- Bottom front member of a floor-standing cabinet frame. It closes the 838 mm gap between two posts of 38 mm square section, flush with their faces.
- Positions are from its left end and front face.
- Two door pivots stand on top, 15 and 823 along and 10 back. Each is an M6 threaded boss with a 9.9 mm spigot, 8 long. The doors weigh about 4.3 and 3.3 kg.
- Two door-stay blocks, 30 x 15, sit on top at 135 and 703 along, 29 back.
- A partition's foot lands on top from 534 to 562 along.
- A spill tray, 36 high, meets the back face along its whole length, level with the top. Tray, equipment and spilled liquid come to about 70 kg. Half of that, 350 N, is spread along this member.
- It may be wetted by water, dilute ammonia or isopropanol.
- 25 a year.

The member has to bridge 838 mm, carry half the tray and give two doors a firm pivot. I saw it from 316L square tube, 38 x 38 x 3, which resists the liquids and welds flush to posts of the same size.

Taking the tray's load as uniform on simple supports, the moment is 350 × 838 / 8 = 37 N m. The section modulus is about 4,300 mm³, so the stress is near 9 MPa.

The only machining is two 10 mm holes, 15 and 823 from the left end. They go through the top wall only. An M6 thread cut in that 3 mm wall would have just three turns, so the holes take the spigots of the pivot bosses instead. Each hole's edge lies 5 mm behind the front face, just clear of the tube's 4 mm corner radius. The bosses are welded all round, and so are the sill's ends.

The model, in OpenSCAD:

```openscad
// Front sill. The origin is the middle of its left end, 19 behind the front face; y runs back and z up.

$fn = 96;

WIDTH = 914;
TUBE = 38;
TUBE_WALL = 3;
TUBE_R = 4;
MID = TUBE / 2;
SPAN_X = WIDTH - 2 * TUBE;
PLUG = TUBE - 2 * TUBE_WALL;
PIVOT_IN = 15;  // door pivot from the post
PIVOT_Y = 10;   // and behind the face
PIVOT_X = [TUBE + PIVOT_IN, WIDTH - TUBE - PIVOT_IN];
BOSS_SPIGOT = [10, 8];
eps = 0.01;

// A rectangle with round corners, centred on the origin.
module rounded_rectangle(size, radius) {
    offset(r = radius)
        square([size[0] - 2 * radius, size[1] - 2 * radius], center = true);
}

// A square tube that runs along x from the origin.
module box_tube(length) {
    rotate([90, 0, 90])
        linear_extrude(height = length)
            difference() {
                rounded_rectangle([TUBE, TUBE], TUBE_R);
                rounded_rectangle([PLUG, PLUG], TUBE_R - TUBE_WALL);
            }
}

difference() {
    box_tube(SPAN_X);

    // door pivots
    for (x = PIVOT_X)
        translate([x - TUBE, PIVOT_Y - MID, MID - TUBE_WALL - eps])
            cylinder(d = BOSS_SPIGOT[0], h = TUBE_WALL + 2 * eps);
}
```
